A gripper's two jaws roll on balls along a pair of rails, one in each wall of the housing's slot. Design the rail; 1,000 a year.

Datum: middle of the face towards the jaws, at half height.
- Balls: 3.5 mm across, centres 0.4 mm in front of the face. They roll between 15.5 and 36.1 mm from the middle, on both sides.
- The worst ball presses with 569 N at 45°, up or down. Static rating wanted: at least 1,000 N.
- Pocket in the aluminium housing: 5 mm deep behind the face, 5.2 mm in the slot's back wall, and 5.1 mm high. It is straight over 68 mm, then rounded with a radius of 8 mm to 84 mm overall. Retaining compound fills the play below, and that behind the back rail.
- Six M4 set screws in the back wall press on the back of that rail, at half height and x ±14.5, ±23.5 and ±32.5, and so preload the balls.
- Two M2 screws come up from below at x ±19.2, 3 mm behind the face, and reach 0.7 mm into the rail. They key and clamp it.
- Grease, some coolant.

Such ball loads need a fully hard race, so I use 100Cr6, through-hardened to 60 HRC. It is milled soft with stock and ground afterwards, which also removes the distortion.

The race is a gothic arch: two flanks of radius 1.82 mm, 0.52 of the ball's diameter, which touch the ball at 45°. One row thus carries load up, down and sideways. It is 1.4 mm deep and leaves 3.6 mm of steel behind it.

The rail is 5 x 5 mm and 79 mm long, past the last ball at 36.1 mm. Only its ground back should bear, so that stays straight for about 67 mm, just within the pocket's straight. Beyond it the ends curve away to 2.6 mm wide and keep off the pocket's rounded ends. The back edges are chamfered 0.6 mm. Two recesses, 2.4 mm across and 0.7 mm deep, take the key screws. They lie evenly about the middle, so one rail fits either wall when turned round.

The model, in OpenSCAD:

```openscad
// Rail.

$fn = 96;
eps = 0.01;

SLOT_W = 17;
// centres from the middle of the slot and from the housing's underside
BALL_D = 3.5;
BALL_Y = 8.1;
BALL_Z = 4.5;
// each flank's radius, and where the ball touches it
RACE_R = 0.52 * BALL_D;
CONTACT_ANGLE = 45;
FLANK = (RACE_R - BALL_D / 2) * [cos(CONTACT_ANGLE), sin(CONTACT_ANGLE)];  // from a flank's centre to the ball's
// a spherical lead-in at each end, its centre so far beyond the end
RACE_LEAD_D = 6;
RACE_LEAD_OUT = 2.15;
RAIL_L = 79;
RAIL_W = 5;
RAIL_H = 5;
RAIL_LEAD = 0.6;
RAIL_POCKET_RUN = 68;
RAIL_BACK_L = RAIL_POCKET_RUN - 1;  // the ground back ends within the pocket's straight
RAIL_END_W = 2.6;
RAIL_RUN_OUT_R = 12;
RAIL_BLEND_R = 3;
KEY_PITCH = [38.4, 23];
KEY_L = 2.5;
KEY_SUNK = 0.2;
KEY_RECESS_D = 2.4;
KEY_RECESS_DEPTH = KEY_SUNK + KEY_L - (BALL_Z - RAIL_H / 2);

function arc(centre, r, from, to, steps) =
    [for (i = [0 : steps]) let (a = from + (to - from) * i / steps) centre + r * [cos(a), sin(a)]];

// A gothic arch along x, with the balls at y, z, and its lead-ins.
module ball_race(length, y, z) {
    rotate([90, 0, 90])
        linear_extrude(length + 2 * eps, center = true)
            intersection() {
                translate([y - FLANK[0], z - FLANK[1]]) circle(RACE_R);
                translate([y - FLANK[0], z + FLANK[1]]) circle(RACE_R);
            }
    for (end = [-1, 1])
        translate([end * (length / 2 + RACE_LEAD_OUT), y, z])
            sphere(d = RACE_LEAD_D);
}

// The back and its run-outs, which carry on past the rail's ends and front.
// The run-outs are relieved from the pocket's, so that only the ground back bears.
module rail_outline(inset = 0) {
    tip = [RAIL_L / 2, RAIL_END_W];
    back = [RAIL_BACK_L / 2, RAIL_W];
    chord = back - tip;
    run_out = (tip + back) / 2
        + sqrt(pow(RAIL_RUN_OUT_R, 2) - pow(norm(chord) / 2, 2)) * [-chord[1], chord[0]] / norm(chord);
    rise = RAIL_W - RAIL_BLEND_R - run_out[1];
    blend = run_out + [sqrt(pow(RAIL_RUN_OUT_R - RAIL_BLEND_R, 2) - pow(rise, 2)), rise];
    meet = atan2(rise, blend[0] - run_out[0]);

    half = concat(
        arc(run_out, RAIL_RUN_OUT_R - inset, 0, meet, 72),
        arc(blend, RAIL_BLEND_R - inset, meet + 1, 90, 6)
    );
    polygon(concat(half, [for (i = [len(half) - 1 : -1 : 0]) [-half[i][0], half[i][1]]]));
}

module rail_body() {
    intersection() {
        hull() {
            linear_extrude(RAIL_H - 2 * RAIL_LEAD, center = true) rail_outline();
            linear_extrude(RAIL_H, center = true) rail_outline(RAIL_LEAD);
        }
        translate([-RAIL_L / 2, 0, -RAIL_H])
            cube([RAIL_L, 2 * RAIL_W, 2 * RAIL_H]);
    }
}

difference() {
    rail_body();
    ball_race(RAIL_L, BALL_Y - SLOT_W / 2, 0);
    for (sx = [1, -1])
        translate([sx * KEY_PITCH[0] / 2, KEY_PITCH[1] / 2 - SLOT_W / 2, -RAIL_H / 2 - eps])
            cylinder(d = KEY_RECESS_D, h = KEY_RECESS_DEPTH + eps);
}
```
